One of the two side plates of a robot's thigh, the one toward -x. Datum: hip axis, y aft, z up, mm.
- Hip: horn face at x = -22, 28 across, eight M2.5 on a 22 circle, 10 mm pilot.
- Front plate, 4 thick, edge-tapped M2.5 at (y, z) = (-32.5, -68.3), (-43.2, -111), (-53.8, -153.7).
- Ties, M3, at (1.5, -76.8), (-8, -122.9).
- Knee plate: front face y = -28, x to -47.5, z -141.5 to -186.5; M2.5 screws at x = -33.5, z = -154, -174 and x = -44.5, z = -147.5, -164, -180.5.
- A circuit board's screws are driven through this side at (-5.8, -72.9), (-38.8, -122.4).

With the thigh 100° forward, the hip fork's plate reaches (-10, -32) and (-29, -36). The knee block sweeps 24 mm about (0, -160). Knee torque is 5.5 N m. On the left leg this plate takes it all: the hip's and the knee's horns are both on its side, and the opposite plate runs on idlers. Ten a year.

The hip horn faces sideways and the knee plate faces forward, so one piece of sheet with a single fold joins them: 1.9 mm 5052, laser-cut, with a flange folded outward onto the knee plate at 2 mm inside radius.

Two moving neighbours shape the outline. The front edge is cut back to a waist at (-7, -31), behind the hip fork's plate at full swing. The rear part ends at z = -132, 4 mm above the knee block's sweep.

Below that only a strip in front of the fold goes on down. Beside the relief at the flange's top it is 18 mm wide, the weakest place. All of 5.5 N m on 1.9 × 18² / 6 = 103 mm³ gives 54 MPa, before the notch raises it; even doubled, that is below the 160 MPa or so at which 5052-H32 yields. The relief is rounded for that reason.

The flange's holes are 3.1 mm, since they meet threads across a fold. Two 4.2 mm holes let the key through to the board's screws.

The model, in CadQuery:

```python
"""Right thigh side."""

import math
import cadquery as cq

T = 1.9  # the 2 mm sheet in the shop's gauge
BEND_R = 2
BEND = BEND_R + T  # outside radius
PLATE = 4
CLEAR = {2.5: 2.7, 3: 3.2}
FLOAT = 3.1  # coarse M2.5 clearance, where a hole meets one across a fold
NUT_HOLE = 4.2  # for self-clinching nuts and standoffs
LARGE = {"face": 17, "horn_d": 28, "horn": 22, "circle": 22, "screw": 2.5, "centre_hole": 10.4}
TOP = 227
LEG_BOARD_AT = (19, 32)
LEG_BOARD_HOLES = [(-10, 28), (10, -28)]
LEG_IN = LARGE["horn"]  # inner face of the side plates
EYE_R = LARGE["horn_d"] / 2
THIGH_FRONT, THIGH_RAKE, THIGH_FRONT_L, PROUD = (-33, -62), 14, 100, 1.3
THIGH_ROWS = (6, 50, 94)
THIGH_TIES = [(37, 6), (39, 53)]  # behind the thigh's front and down it
THIGH_WAIST, THIGH_HEEL = (-7, -31), (-3.5, -132)  # room for full hip and knee flexion
RELIEF, RELIEF_R = 2.5, (2.4, 5)  # over the knee flange: its depth, and its lower and upper radius
KNEE_WEB = 7
KNEE_IN = KNEE_WEB / 2 + LARGE["face"] + LARGE["horn"]
KNEE_PLATE = (95, 45)
KNEE_PLATE_Y = -24
KNEE_PLATE_Z = -164
KNEE_ARM_SCREWS = [(KNEE_IN + PLATE / 2, z) for z in (-16.5, 0, 16.5)]
KNEE_FLANGE_SCREWS = [(33.5, z) for z in (-10, 10)]


def polar(r, angle):
    return r * math.cos(math.radians(angle)), r * math.sin(math.radians(angle))


def horn_points(servo):
    """A horn's eight holes."""
    return [polar(servo["circle"] / 2, 22.5 + 45 * k) for k in range(8)]


def on_thigh(behind, down):
    """y and z of a place behind the thigh's raked front and down it."""
    c, s = polar(1, THIGH_RAKE)
    return THIGH_FRONT[0] + behind * c - down * s, THIGH_FRONT[1] - behind * s - down * c


def tangent(point, r, turn):
    """Where a line from the point touches a circle about the origin."""
    return polar(r, math.degrees(math.atan2(point[1], point[0]) + turn * math.acos(r / math.hypot(*point))))


def pierce(body, plane, points, d):
    """Holes through everything, square to the plane."""
    return body.cut(cq.Workplane(plane).pushPoints(points).circle(d / 2).extrude(2 * TOP, both=True))


def round_corners(body, points, r):
    """Round the plate's corners that lie at these points, given as y and z."""
    return (
        body.edges("|X")
        .filter(lambda e: any(math.hypot(e.Center().y - y, e.Center().z - z) < 0.01 for y, z in points))
        .fillet(r)
    )


def raised(points, z):
    return [(x, y + z) for x, y in points]


THIGH_SCREWS = [on_thigh(PLATE / 2, down) for down in THIGH_ROWS]
THIGH_TIE_POINTS = [on_thigh(*at) for at in THIGH_TIES]
THIGH_STANDOFFS = [on_thigh(LEG_BOARD_AT[0] - x, LEG_BOARD_AT[1] - y) for x, y in LEG_BOARD_HOLES]


def make_left_thigh_side():
    """The plate toward +X, with a flange folded outward onto the knee plate. Over the flange it is 18 wide at the narrowest, beside a round relief."""
    seat = KNEE_PLATE_Y - PLATE
    fold, high, low = seat - BEND, KNEE_PLATE_Z + KNEE_PLATE[1] / 2, KNEE_PLATE_Z - KNEE_PLATE[1] / 2
    front = [THIGH_WAIST, on_thigh(-PROUD, -2), on_thigh(-PROUD, THIGH_FRONT_L + 1), (fold - 7, low)]
    relief, rear = [(fold - RELIEF, high), (fold - RELIEF, THIGH_HEEL[1])], [THIGH_HEEL, (EYE_R, THIGH_WAIST[1])]
    start = tangent(THIGH_WAIST, EYE_R, -1)

    side = (
        cq.Workplane("YZ", origin=(LEG_IN, 0, 0))
        .polyline([start, *front, (fold, low), (fold, high), *relief, *rear, (EYE_R, 0)])
        .threePointArc((0, EYE_R), start)
        .close()
        .extrude(T)
    )
    side = round_corners(side, front + rear, 4)
    for corner, r in zip(relief, RELIEF_R):
        side = round_corners(side, [corner], r)
    side = pierce(side, "YZ", horn_points(LARGE), CLEAR[LARGE["screw"]])
    side = pierce(side, "YZ", [(0, 0)], LARGE["centre_hole"])
    side = pierce(side, "YZ", THIGH_SCREWS, CLEAR[2.5])
    side = pierce(side, "YZ", THIGH_TIE_POINTS, CLEAR[3])

    wing = (
        cq.Workplane("XY", origin=(0, 0, low))
        .moveTo(LEG_IN, fold - 0.1)
        .lineTo(LEG_IN, fold)
        .tangentArcPoint((LEG_IN + BEND, seat), relative=False)
        .lineTo(KNEE_PLATE[0] / 2, seat)
        .lineTo(KNEE_PLATE[0] / 2, seat - T)
        .lineTo(LEG_IN + BEND, seat - T)
        .tangentArcPoint((LEG_IN + T, fold), relative=False)
        .lineTo(LEG_IN + T, fold - 0.1)
        .close()
        .extrude(KNEE_PLATE[1])
        .edges("|Y")
        .edges(">X")
        .fillet(2)
    )
    side = side.union(wing)
    side = pierce(side, "YZ", THIGH_STANDOFFS, NUT_HOLE)  # the leg board's standoffs; in the plate opposite, the key reaches its screws here
    return pierce(side, "XZ", raised(KNEE_ARM_SCREWS + KNEE_FLANGE_SCREWS, KNEE_PLATE_Z), FLOAT)


shape = make_left_thigh_side()

result = shape.mirror("YZ")
```
